This small spool directs up to 10 L/min of oil at 207 bar to either end of a larger valve. Measure from the middle of its bore, which is 12 mm, honed in iron and 48 mm long.

Ring galleries 5.4 mm wide lie at 0 (P), ±9 (outlets) and ±18 (tank). The spool works in two positions, 1.5 mm either side of the middle. In each, P feeds one outlet and the other drains; halfway, both are shut.

On the solenoid side it rests against a flat nose at -27.5, and a 4 mm pin pushes it on the axis with about 50 N. On the other side a washer, 6.4 mm bore and 1.6 thick, sits on it with its inner face at +24.5 at rest. The return spring bears on that with 20 to 34 N; its inside is 8.6 mm and its far seat is at +41.1.

Both end chambers are at tank pressure. Quantity: 3,000 a year.

With so short a stroke, worn edges would soon show as leakage. The spool is therefore 16MnCr5, turned, case hardened and ground to 0.012 mm under its bore.

Each 6 mm metering land overlaps its gallery by 0.3 mm a side. In either working position that opens 1.2 mm, about 45 mm², and leaves 1.8 mm of land sealing the closed side. A groove 0.5 mm wide sits in the middle of that length and evens out the side pressure.

The necks are 7.5 mm with 1 mm root radii. Outer lands from 20 to 26 mm only guide, since tank oil is on both sides of them.

The solenoid end is a flat face for the pin and the nose, with a centre hole in its middle. At the other end a 6.2 mm stem, 8 mm long, carries the washer and reaches into the spring. A second centre hole is in its tip. With only one of the two, the lands could not all be ground in one setting between centres. Both are 60°; the one in the solenoid end is just 2 mm across at its mouth, so that the 4 mm pin still bears on the flat round it.

The part in FreeCAD (millimetres):

```python
"""Pilot spool, drawn at half stroke: Z = 0 is the middle of the bore, and Z runs towards the return spring.

At rest the spool lies 1.5 mm further towards the solenoid.
"""

from math import radians, tan

import FreeCAD as App
import Part
from FreeCAD import Vector

SPOOL_PLAY = 0.012  # spools are graded and matched to their bores
CENTRE_DEPTH = 2.5
FACE_CENTRE_D = 2  # mouth of the centre hole in the solenoid end; the pin bears on the flat round it
PILOT_BORE = 12
PILOT_OVERLAP = 0.3
PILOT_PITCH = 9
PILOT_EDGE_W = 5.4
PILOT_SPOOL_Y, PILOT_NECK, PILOT_NECK_R, PILOT_STEM, PILOT_GUIDE_Y = 26, 7.5, 1, 6.2, 20
PILOT_GROOVE, PILOT_BALANCE_YS = 0.5, [i * PILOT_PITCH + j * 2.1 for i in (1, -1) for j in (1, -1)]


def turned(profile):
    """A solid of revolution about Z through (diameter, z) points."""
    points = [Vector(d / 2, 0, z) for d, z in profile]
    face = Part.Face(Part.makePolygon(points + points[:1]))
    return face.revolve(Vector(0, 0, 0), Vector(0, 0, 1), 360)


def ring(outer, bore, length, z=0):
    return turned([(bore, z), (outer, z), (outer, z + length), (bore, z + length)])


def both_ends(half):
    return [(d, -z) for d, z in reversed(half)] + half


def spool_profile(d, neck, pitch, land, end_land, end):
    """Half a spool: the neck at P, a metering land, the neck at T and the end land."""
    a, b = pitch - land / 2, pitch + land / 2
    return [(neck, a), (d, a), (d, b), (neck, b), (neck, end_land), (d, end_land), (d, end - 0.5), (d - 1, end)]


def centre_hole(z):
    return [(2 * CENTRE_DEPTH * tan(radians(30)), z), (0, z - CENTRE_DEPTH)]


def neck_roots(spool, neck):
    return [e for e in spool.Edges if isinstance(e.Curve, Part.Circle) and abs(2 * e.Curve.Radius - neck) < 0.01]


PILOT_LANDS = spool_profile(PILOT_BORE - SPOOL_PLAY, PILOT_NECK, PILOT_PITCH, PILOT_EDGE_W + 2 * PILOT_OVERLAP, PILOT_GUIDE_Y, PILOT_SPOOL_Y)
PILOT_TAIL = [(PILOT_STEM, PILOT_SPOOL_Y), (PILOT_STEM, PILOT_SPOOL_Y + 7.5), (PILOT_STEM - 1, PILOT_SPOOL_Y + 8)]
PILOT_FACE = [(0, FACE_CENTRE_D / 2 / tan(radians(30)) - PILOT_SPOOL_Y), (FACE_CENTRE_D, -PILOT_SPOOL_Y)]

spool = turned(PILOT_FACE + both_ends(PILOT_LANDS) + PILOT_TAIL + centre_hole(PILOT_TAIL[-1][1]))
spool = spool.makeFillet(PILOT_NECK_R, neck_roots(spool, PILOT_NECK))
for y in PILOT_BALANCE_YS:  # balancing grooves, in the middle of each sealing length
    spool = spool.cut(ring(PILOT_BORE, PILOT_BORE - 0.8, PILOT_GROOVE, y - PILOT_GROOVE / 2))

result = spool
Part.show(result)
```
